Dust that settles on a robot's lift screw must not be carried down into the bronze nut. A wiper is wanted just above the nut.

Heights are from the nut's top face, diameters about the screw's axis:

- Screw: 90 over the thread's crests, greased. The thread is right-handed with five starts, pitch 6 and lead 30; its grooves are 3.5 deep and 4 wide at the crests. It travels 60 mm up and down, and also turns slowly.
- A fixed flat guard has its underside at 6 and a hole of 96 for the screw. The wiper hangs from it.
- The nut turns below. Its screw heads stand 4.4 high, between diameters 118 and 146. Its bore opens to 92 at the top face.
- The drag should be negligible beside the 10 kN lift.
- 1,000 a year.

Felt holds grease and gives way over the crests without marking them. A flat ring under the guard would be enough for the crests, and a laser could cut it from sheet with no tool. But the grooves take 4 of every 6 mm along the screw, and the dust in them would still go down into the nut. Ridges that fill the grooves must follow the thread, so they have to turn with the nut. The ring is therefore bonded to the nut's top face.

It is hard felt, with a right-handed thread of five starts and lead 30 milled in its bore. The ridges reach down to diameter 82.4, which presses them 0.3 on the bottom of the grooves at 83. Between them the bore is 89.4, so the felt presses 0.3 on the crests too. The flanks only touch, which keeps the drag low.

At 5 thick, the ring turns 1 mm below the guard. Its outside is 110, which stays 4 mm inside the circle of screw heads. Round the nut's 92 opening this leaves a land 9 wide, enough to bond the ring to the nut. Before the guard goes on, the nut's top face is degreased and the ring is screwed down the thread onto it.

In one point the ring departs from the brief: it doesn't hang from the guard. A threaded ring fixed there would block the lift, so the buyer must agree to its place on the nut before it is made.

The ring presses on about 900 mm² of crests and groove bottoms. At an assumed 0.1 N/mm² and a friction of 0.2, that drags 18 N along the thread. The way along the thread is 9 times the lift, so this costs about 160 N of lift, under 2% of the 10 kN.

The part in CadQuery (millimetres):

```python
"""Screw wiper. The felt turns with the nut, and its ridges fill the grooves of the screw's thread.

z = 0 is the ring's lower face, on the nut's top face.
"""

import math
import cadquery as cq


def tan(degrees):
    return math.tan(math.radians(degrees))


def cut_thread(body, crest, root, start, rise):
    """Cuts the right-handed grooves of all starts from the body; they begin at the height start."""
    mouth = crest - 0.6
    half = THREAD_ROOT / 2 + (root - mouth) / 2 * tan(THREAD_ANGLE / 2)
    section = [(root / 2, -THREAD_ROOT / 2), (mouth / 2, -half), (mouth / 2, half), (root / 2, THREAD_ROOT / 2)]
    helix = cq.Wire.makeHelix(SCREW_LEAD, rise, root / 2)
    groove = cq.Workplane("XZ").polyline(section).close().sweep(helix, isFrenet=True).translate((0, 0, start))
    for k in range(SCREW_STARTS):
        body = body.cut(groove.rotate((0, 0, 0), (0, 0, 1), 360 * k / SCREW_STARTS))
    return body


SCREW_D, SCREW_ROOT_D, SCREW_LEAD, SCREW_STARTS = 90, 83, 30, 5
THREAD_ANGLE, THREAD_ROOT = 30, 2.2  # between the flanks; width of a groove's bottom, at which the flanks only touch
PRESS = 0.6  # of the felt on the screw, across the diameter
WIPER = (110, 5)

piece = cq.Workplane("XY").circle(WIPER[0] / 2).circle((SCREW_ROOT_D - PRESS) / 2).extrude(WIPER[1])
piece = cut_thread(piece, SCREW_ROOT_D - PRESS, SCREW_D - PRESS, -5, 15)  # from below the ring to above it; what stays fills the screw's grooves

result = piece
```
